- Closes the service hole over the pump's impeller in a pool cleaning robot, and holds the charging receiver above it.
- Datum: the top of the duct's cover, on the impeller's axis; mm, up positive.
- Hole in the cover: 71 across, 2.5 thick. Screw holes for 2.9 mm screws lie 44 to each side.
- Below: the impeller's shaft ends at -25. The water comes up round it and has to turn sideways into the duct, whose roof is at -2.5.
- Above: the receiver is a disc 44 across, its underside at 19.5. Its ears rest at 20.5, with screw holes 28 to each side, all 4.1 ahead of the axis.
- Behind, a neighbouring shell leaves a round opening of 77. The shell starts 4.1 behind the axis, along a straight edge across the robot, and its underside is at 1.5.
- Pressure from below: up to 3 kPa.
- A dealer opens it with a screwdriver. 20,000 a year.

Three jobs fall in one place: lid, water guide and bracket. One ABS moulding does them all, so two screws uncover the impeller and lift the receiver away with the lid.

The pressure gives 0.003 x 3,960 mm² = 12 N, which the two 2.9 mm screws hold easily. The flange is 76 mm across and 2 mm thick, inside the 77 mm opening, with an ear for each screw. The ears reach past that opening and are 7 mm wide, which leaves 0.6 mm to the shell's straight edge. At 8 mm wide they would stand only 0.1 mm ahead of it. The screw holes alone let the hatch shift 0.15 mm, so an ear could catch the shell. A shallow rim below it fits the hole with 0.2 mm all round, centres the hatch and leaves little leakage.

A cone hangs from the middle, widening upward from 14 mm at its tip, and turns the rising water outward. It ends at -18.5, 6.5 mm clear of the shaft. It is hollow from above, so its wall stays near 2 mm.

Two 6 mm posts carry the receiver's ears at the height asked for. Their screw holes run down to the flange, which keeps the posts from sinking.

CAD program (CadQuery, mm):

```python
"""Hatch. y runs rearward and z up; the brief's datum lies at (0, BOX_Y, HATCH_Z), which is (0, 62.1, 233.5)."""

import math
import cadquery as cq

UP = (0, 0, 1)
DOWN = (0, 0, -1)
WALL = 2.5
THIN = 2
FINE = 0.6
LEAN = math.tan(math.radians(FINE))
SEAM = 0.2
SMALL_SCREW = 2.9  # thread-forming, stainless
SMALL_BOSS = 6
SMALL_CLEAR = 3.2
MODULE = 1.5
RING_TEETH, GEAR_TEETH, PINION_TEETH = 68, 26, 17
TRAIN_ANGLE = -13
INNER_MESH, OUTER_MESH = MODULE * (RING_TEETH - GEAR_TEETH) / 2, MODULE * (GEAR_TEETH + PINION_TEETH) / 2
PAD_Y = 58
BOX_Y = (INNER_MESH + OUTER_MESH) * math.cos(math.radians(TRAIN_ANGLE))
DUCT_TOP = 231
HATCH_R, HATCH_RIM, HATCH_Z, HATCH_SCREW_X = 35.5, 38, DUCT_TOP + WALL, 44
RECEIVER_Z = (253, 262)
RECEIVER_SCREW_X = 28


def both(x, *rest):
    """A place and its twin on the other side."""
    return [(x, *rest), (-x, *rest)]


def rod(at, way, length, d, d_end):
    return cq.Workplane(obj=cq.Solid.makeCone(d / 2, d_end / 2, length, cq.Vector(*at), cq.Vector(*way)))


def post(tip, way, length, d):
    """A drafted boss or core pin, from its tip toward its root."""
    return rod(tip, way, length, d, d + 2 * LEAN * length)


def pilot(mouth, depth, screw):
    """The cored hole for a thread-forming screw, with its lead-in."""
    r = 0.4 * screw + 0.03
    return (
        cq.Workplane("XZ")
        .polyline([(0, 0), (r + 0.3, 0), (r, -0.5), (r - depth * LEAN, -depth), (0, -depth)])
        .close()
        .revolve(360, (0, 0), (0, 1))
        .translate(mouth)
    )


def deflector(inset=0):
    """The cone over the impeller that turns the rising water outward into the duct."""
    return rod((0, BOX_Y, DUCT_TOP - 16 + inset), UP, 19 + inset / 2, 14 - inset, 50 - inset / 2)


RECEIVER_SEATS = both(RECEIVER_SCREW_X, PAD_Y, RECEIVER_Z[0] + 1)

# two screws open it to clear or change the impeller; it holds the charging receiver above
seat = cq.Workplane("XY", origin=(0, BOX_Y, HATCH_Z))
ears = (  # the ears, narrow enough to clear the shell behind them
    seat.slot2D(2 * HATCH_SCREW_X + 7, 7)
    .extrude(THIN)
    .cut(seat.pushPoints(both(HATCH_SCREW_X, 0)).circle(SMALL_CLEAR / 2).extrude(THIN))
)
recess = seat.circle(HATCH_R - SEAM - 1.4).extrude(-WALL).faces(">Z").edges().fillet(THIN / 2)

hatch = (
    seat.circle(HATCH_RIM)
    .extrude(THIN)
    .union(ears)
    .union(seat.circle(HATCH_R - SEAM).extrude(-WALL))
    .cut(recess)
    .union(deflector())
)
for at in RECEIVER_SEATS:
    hatch = hatch.union(post(at, DOWN, at[2] - HATCH_Z - 1, SMALL_BOSS))

hatch = hatch.cut(deflector(THIN))
for at in RECEIVER_SEATS:
    hatch = hatch.cut(pilot(at, at[2] - HATCH_Z - THIN, SMALL_SCREW))

result = hatch
```
